A 94 t port vehicle stands on two axles. Each axle hangs under the main frame from a welded pedestal, and this part is one of the pedestal's two upright load-carrying walls.

- Above: the frame's flat floor. On it, in line with this part, stands a cross wall of the frame. Cable openings leave only a 36 mm strip of it over this part's middle; its legs stand over the side plates and outside them. Below: a thick seat plate, 616 mm lower, to which the axle's bearing blocks are bolted.
- The blocks' centres lie 12 and 32 mm outside the walls' middle planes, so the load comes almost straight up.
- Left and right: two side plates with 547 mm between their inner faces. Gussets on their outside, in line with this part, lead the load out to the cross wall's legs.
- A 51 mm thick horn is welded upright along the middle of the outer face and takes braking loads to seat and frame.
- Load on one wall: 230 kN at rest, doubled on bad paving.

Yearly need: 240.

I want one plain plate that fills the space between floor, seat and side plates and is welded on all four edges. In 12.7 mm S355 it has 547 × 12.7 = 6,950 mm² at its foot, so 460 kN gives 66 MPa there. Above the floor there is almost nothing to bear on between the side plates, so the load leaves by the two upright edges: up to 230 kN through each, on 616 × 12.7 = 7,820 mm², or 29 MPa of shear.

Strength isn't the limit; buckling is. Standing alone, a 616 mm high plate of this thickness would buckle at about 72 MPa, which leaves nothing in hand. Welded to the side plates along both uprights, it holds to about 400 MPa in theory, beyond yield. So those side welds do two jobs: they keep the plate from buckling, and they carry its load, up to 373 N on each millimetre. They must be sized for that.

I cut no opening in it. The load crosses it from the seat to both sides, and the horn needs an unbroken face to be welded to. Laser-cutting a rectangle is all the making it takes.

The model, in CadQuery:

```python
"""Pedestal web."""

import cadquery as cq

T10 = 9.53
T13 = 12.7
T38 = 38.1
SPINE_LOW = 2015
BELLY = SPINE_LOW + T10
TYRE_R = 990
SEAT_Z = 380
PEDESTAL_Y = 280
PEDESTAL_H = BELLY - TYRE_R - SEAT_Z - T38

result = cq.Workplane("XY").box(T13, 2 * PEDESTAL_Y - T13, PEDESTAL_H, centered=(True, True, False))
```
